- Closes the front of a white pump cabinet and is the face that visitors see.
- Cabinet front: 975 mm wide, 1,200 high, flat, with an opening of 805 × 1,090 in its middle. The steel border round the opening is free for fixings.
- Four threaded pipe ends, 47.8 mm in diameter, pass through the panel. From the centre of the cabinet front they lie at x = −352.5 and +272.5 mm, each at y = −465 and +466.
- The pipes are held elsewhere; the panel carries only its own weight and must not touch them.
- Indoors; wiped clean, with an occasional drip of glycol coolant.
- 100 a year.

Since the panel carries nothing, looks and fit decide. I use brushed 304 stainless, 1.52 mm, which needs no paint and stands wiping and coolant. It is laser-cut with the film side up and stays flat.

At 899 × 1,196 mm it laps the opening by 47 mm at the sides and 53 at top and bottom. A 38 mm strip of white cabinet shows on each side.

The pipe holes are 51 mm, which leaves 1.6 mm all round the 47.8 mm ends.

Eight M6 screws hold the edges: one at each corner and one in the middle of each side. They lie 422.5 mm either side of the centre and 570 above and below it, on the steel border. The 6.6 mm holes sit about 27 mm in from the panel's edge.

CAD program (FreeCAD, mm):

```python
"""Face panel."""

import FreeCAD as App
import Part
from FreeCAD import Vector

THIN = 1.52
M6_CLEAR = 6.6
DECK_Z = 125
CAB_L, CAB_H = 975, 1200
CAB_MID = DECK_Z + CAB_H / 2
FACE_MARGIN, FACE_SCREW_Y, FACE_SCREW_Z = 38, 65, 30
PANEL_HOLE = 51  # where a nipple passes the cabinet
LOW_Z = 260
HIGH_Z = 1191
STUB_Y = (135, 760)

FACE_SCREWS = [(i * (CAB_L / 2 - FACE_SCREW_Y), j * (CAB_H / 2 - FACE_SCREW_Z))
               for i in (-1, 0, 1) for j in (-1, 0, 1) if i or j]
STUBS = [(y - CAB_L / 2, z - CAB_MID) for y in STUB_Y for z in (LOW_Z, HIGH_Z)]

width, height = CAB_L - 2 * FACE_MARGIN, CAB_H - 4
panel = Part.makeBox(width, height, THIN, Vector(-width / 2, -height / 2, 0))
panel = panel.makeFillet(2, [e for e in panel.Edges if e.BoundBox.ZLength > THIN / 2])
panel = panel.cut([Part.makeCylinder(M6_CLEAR / 2, THIN, Vector(x, y, 0)) for x, y in FACE_SCREWS])
panel = panel.cut([Part.makeCylinder(PANEL_HOLE / 2, THIN, Vector(x, y, 0)) for x, y in STUBS])

result = panel
Part.show(result)
```
